- Reaches from a steel shelf inside a truck to the upper front corner of its plastic cover, and takes the M5 screw there.
- The screw's axis is level, 7.5 mm above the shelf's top face. It crosses the shelf's edge at about 71°.
- Measured outward along the axis from that edge, the cover's inner face is at 155.
- Measured inward, the shelf is free for about 80.
- The deck above leaves 27 over the shelf.
- Load: a person leaning on the corner, 300 N across the axis.
- The cover is fitted last, so the screw must work from outside alone.
- Two per truck, 600 a year, dry surroundings.

Most of this part hangs free: 155 mm from the shelf's edge to the cover. Under 300 N its root sees 46.5 N·m.

A 15 mm square bar has 15³ / 6 = 562 mm³, so the stress is 83 MPa, which S235 carries easily. Lying on the shelf, its centre is 7.5 mm up, exactly on the screw's axis, so it needs neither packing nor a bend.

The bar is sawn 190 mm long. That leaves 35 mm on the shelf for the weld, well within the free length, and 0.3 mm between its end and the cover.

The outer end has a blind M5 thread, 12 mm deep, so the screw goes in from outside with no nut. Sawing and one tapped hole are all the work there is.

CAD program (CadQuery, mm):

```python
"""Band stay. Lies on the top shelf, and takes the screw in the cover's upper front corner.
Drawn upright: Z is the screw's axis, pointing outward, and the tapped outer end lies at z = 0."""

import math
import cadquery as cq

BAND_STAY = (15, 190)  # square, long


def tan(degrees):
    return math.tan(math.radians(degrees))


def blind(d, depth):
    """A tapped hole, with the tap drill's run-on and point."""
    core, past = TAP_DRILL[d] / 2, depth + 0.7 * d
    return (
        cq.Workplane("XZ")
        .polyline([(0, 0), (d / 2, 0), (d / 2, -depth), (core, -depth), (core, -past), (0, -past - core * tan(31))])
        .close()
        .revolve(360, (0, 0), (0, 1))
    )


TAP_DRILL = {5: 4.2, 6: 5, 8: 6.8, 10: 8.5}

side, long = BAND_STAY
stay = (
    cq.Workplane("XY")
    .rect(side, side)
    .extrude(-long)
    .cut(blind(5, 12))
)

result = stay
```
